Where a robot's cables pass the elbow, a 28 mm bundle must be held clear of the casting. The casting offers a flat seat with two M8 threads, 55 mm apart. With the lower thread as datum and y toward the upper one, the screw of the bundle's M6 clamp belongs at x = 30, y = 150, on the side away from the casting. Seen from that screw, the bundle lies 23 mm away, 20° above the x axis, and the clamp should be supported there too. Reckon with 50 N from cables that are shaken. The back of the clamp can't be reached with a spanner once the robot is built. 300 a year.

Seat and clamp can lie in parallel planes, so a flat plate is enough: laser-cut S355 with no bends, tumbled and powder-coated.

The clamp's thread sets the thickness. As no nut can be held behind it, the M6 is tapped into the plate itself, and 10 mm gives a 10 mm clamp screw full hold under the clamp's 2 mm strap. Strength would ask for less: 50 N at the bundle, 115 mm from the upper screw, is 5.8 N m, under 10 MPa across a section 40 mm wide net of the hole.

The outline is drawn taut round four circles of 15 and 16 mm radius: two round the M8 holes, one round the clamp's screw and one under the bundle, so that the clamp lies on metal over its whole width. No sharp corner is left to chafe a cable.

The part in build123d (millimetres):

```python
"""Cable stay. The lower M8 hole, the brief's datum, lies at (358, 150); the clamp stands on the face at z = 0, and the face at z = 10 lies on the casting."""

import math
from collections import namedtuple
from build123d import *

LEAD_IN = 0.8
PITCH = {3: 0.5, 4: 0.7, 5: 0.8, 6: 1, 8: 1.25, 10: 1.5, 12: 1.75, 16: 2, 20: 2.5}
CLEARANCE = {3: 3.4, 4: 4.5, 5: 5.5, 6: 6.6, 8: 9, 10: 11, 12: 13.5, 16: 17.5, 20: 22}
STAY_SCREWS = ((358, 150), (358, 205))
X, Y, Z = Vector(1, 0, 0), Vector(0, 1, 0), Vector(0, 0, 1)


def polar(r, angle, z=0):
    return Vector(r * math.cos(math.radians(angle)), r * math.sin(math.radians(angle)), z)


def corners(size, centre=(0, 0, 0)):
    return [Vector(centre) + (i * size[0] / 2, j * size[1] / 2) for i, j in ((1, 1), (-1, 1), (-1, -1), (1, -1))]


def belt(circles):
    """The outline drawn taut round circles (x, y, r), counter-clockwise; a negative r makes a hollow corner."""
    spans = []
    for (x0, y0, r0), (x1, y1, r1) in zip(circles, circles[1:] + circles[:1]):
        turn = math.atan2(y1 - y0, x1 - x0) - math.acos((r0 - r1) / math.hypot(x1 - x0, y1 - y0))
        out = polar(1, math.degrees(turn))
        spans.append((Vector(x0, y0) + out * r0, Vector(x1, y1) + out * r1))
    with BuildSketch() as sketch:
        with BuildLine():
            for (start, end), (following, _) in zip(spans, spans[1:] + spans[:1]):
                Line(start, end)
                TangentArc(end, following, tangent=end - start)
        make_face()
    return sketch.sketch


def rounded(points, radius):
    """A polygon, counter-clockwise, with round corners; a third number gives a corner its own radius."""
    with BuildSketch() as sketch:
        Polygon(*[p[:2] for p in points], align=None)
        for p in points:
            if r := (p[2] if len(p) > 2 else radius):
                fillet(sketch.vertices().sort_by_distance((p[0], p[1], 0))[0], r)
    return sketch.sketch


def oblong(centre, size, radius):
    return rounded([(p.X, p.Y) for p in corners(size, centre)], radius)


def prism(sketch, z0, z1, plane=Plane.XY):
    with BuildPart() as body:
        extrude(plane.offset(z0) * sketch, amount=z1 - z0, dir=plane.z_dir)
    return body.part


def turned(profile, centre=(0, 0)):
    """A profile of (radius, z) points revolved about an upright axis."""
    with BuildPart() as body:
        with BuildSketch(Plane.XZ):
            Polygon(*profile, align=None)
        revolve(axis=Axis.Z)
    return Pos(*tuple(centre)[:2]) * body.part


Cut = namedtuple("Cut", "kind way spots d depth cored fit island pitch drill twin point", defaults=(0, False, 0, 0, 0, 0, 140))


def points(spots):
    return [Vector(p) for p in spots] if isinstance(spots, list) else [Vector(spots)]


def tapped(way, spots, m, depth, pitch=0, drill=0):
    pitch = pitch or PITCH[m]
    return Cut("tapped", way, points(spots), m, depth, pitch=pitch, drill=drill or depth + 3 * pitch)


def facing(way, origin=(0, 0, 0)):
    return Plane(origin, Y if abs(way.X) > 0.9 else X - way * way.X, way)


def core_drill(cut):
    return round(cut.d - {"drilled": 0, "reamed": 0.2, "tapped": cut.pitch}[cut.kind], 1)


def cutter(cut):
    """The room that a feature takes, along +Z."""
    if cut.kind == "flat":
        return prism(oblong((0, 0), cut.d, 10), 0, cut.depth)
    r, point = cut.d / 2, math.tan(math.radians(90 - cut.point / 2))
    if cut.kind == "seat":
        mouth = [(r, cut.depth - LEAD_IN), (r + LEAD_IN, cut.depth)] if cut.fit else [(r, cut.depth)]
        return turned([(cut.island / 2, 0), (r, 0), *mouth, (cut.island / 2, cut.depth)])
    if cut.kind == "drilled":
        return turned([(0, 0), (0, -cut.depth - r * point), (r, -cut.depth), (r, 0)])
    core = core_drill(cut) / 2
    return turned([(0, 0), (0, -cut.drill - core * point), (core, -cut.drill), (core, -cut.depth), (r, -cut.depth), (r, 0)])


def machine(cuts):
    """Takes the features out of the part that is being built."""
    rooms = [facing(cut.way, spot).location * room for cut in cuts for room in [cutter(cut)] for spot in cut.spots]
    if rooms:
        add(rooms, mode=Mode.SUBTRACT)


Sheet = namedtuple("Sheet", "t outline holes flaps cuts", defaults=((), (), ()))
WINDOW_CORNER = 2


def pierced(outline, holes):
    """A face less its holes: (x, y, diameter), or (x, y, width, height)."""
    with BuildSketch() as sketch:
        add(outline)
        for x, y, *size in holes:
            with Locations((x, y)):
                if len(size) == 1:
                    Circle(size[0] / 2, mode=Mode.SUBTRACT)
                else:
                    RectangleRounded(*size, WINDOW_CORNER, mode=Mode.SUBTRACT)
    return sketch.sketch


def screw_holes(spots, m):
    return [(*tuple(p)[:2], CLEARANCE[m]) for p in spots]


STAY_CLIP = (388, 300)
CABLE_STAY = Sheet(10, belt([(*STAY_SCREWS[0], 15), (STAY_CLIP[0] + 22, STAY_CLIP[1] + 8, 16), (*STAY_CLIP, 16), (*STAY_SCREWS[1], 15)]), screw_holes(STAY_SCREWS, 8),
                   cuts=[tapped(-Z, STAY_CLIP, 6, 12)])
sheet = CABLE_STAY

with BuildPart() as part:
    extrude(pierced(sheet.outline, sheet.holes), amount=sheet.t)
    for flap in sheet.flaps:
        start, end = Vector(flap.start), Vector(flap.end)
        along, up = (end - start).normalized(), flap.angle > 0
        hinge = Axis(start + Z * (sheet.t + flap.radius if up else -flap.radius), -along if up else along)
        revolve(Face(Wire.make_polygon([start, end, end + Z * sheet.t, start + Z * sheet.t])), hinge, abs(flap.angle))
        add(prism(pierced(flap.outline, flap.holes), -sheet.t, 0, Plane(start, along, -Z)).rotate(hinge, abs(flap.angle)))
    machine(sheet.cuts)

result = part.part
```
